A brake caliper on a slewing head swings on one shoulder screw, and this piece holds that screw. Take x and y from the slew axis and z from the mounting face above. The piece stands on a steel head plate whose outer face is at y = 50 and whose rear edge is at x = 60. The screw lies along x at y = 122, z = −191; it has an M12 thread, and its 16 mm shoulder seats at x = 60.

The caliper fills the space beyond x = 60. A fixed disc, Ø235, lies between z = −188 and −194, and the piece sweeps round it without touching. Braking drags the caliper with 3.6 kN, in either direction, at x = 85, y = 54.5, square to the radius. Sixty a year are needed, for indoor use.

The screw sits level with the disc but outside its edge, so the piece has to pass under the disc and rise beyond it. A flat L-shaped plate does that: laser cut from 10 mm S355 without its hole, welded to the head plate, then drilled 10.2 and tapped M12, so that welding cannot shift the thread. The model is the plate as it goes to the welder, so it has no hole.

The arm of the L runs 11 mm under the disc. The upright starts at y = 109, which leaves 2.4 mm to the disc's edge at the nearest corner. It is 27 mm wide, with at least 7 mm of steel beside the thread.

The drag passes 27.7 mm from the root's middle and bends the plate sideways with about 100 N m. The lower edge therefore slopes down to a root 70 mm high. That section has 1,170 mm³ and sees about 85 MPa from this. The drag also acts 49 mm above its middle, and the twist adds about 45 MPa of shear. An R 5 rounds the inner corner of the L.

The face at x = 60 is flush with the head plate's rear edge, so a fillet has no footing there, and one with a 5 mm throat on the other side alone would see about 340 MPa. The root edge therefore has a ground bevel of 5 mm × 45° at x = 60, which is filled and dressed flush, with a fillet of 5 mm throat at x = 50. The two welds lie about 9 mm apart and take the 100 N m as a pull and a push of 11 kN, which is about 32 MPa over 70 × 5 mm.

The model, in CadQuery:

```python
"""Caliper lug. Drawn in (y, z) from the slew axis and the mounting face; its thickness runs along x, and the program's z = 0 lies at x = 50. It stands on the head plate, and is drilled and tapped once it is welded there."""

import cadquery as cq

CHEEK_T = 10
CHEEK_GAP = 80
ROOT_BEVEL = 5  # for the weld at x = 60, where a fillet has no footing
CALIPER_LUG_OUTLINE = [(CHEEK_GAP / 2 + CHEEK_T, -205, 0), (109, -205, 5), (109, -177, 8), (136, -177, 10), (136, -215, 10), (CHEEK_GAP / 2 + CHEEK_T, -275, 0)]


def rounded(corners):
    """A sketch through (x, y, radius) corners."""
    points = [c[:2] for c in corners]
    sketch = cq.Sketch().polygon(points + points[:1])
    for x, y, radius in corners:
        if radius:
            sketch.reset().vertices(cq.selectors.NearestToPointSelector((x, y, 0))).fillet(radius)
    return sketch.reset()


lug = (
    cq.Workplane("XY")
    .placeSketch(rounded(CALIPER_LUG_OUTLINE))
    .extrude(CHEEK_T)
    .faces("<X")
    .edges(">Z")
    .chamfer(ROOT_BEVEL)
)

result = lug
```
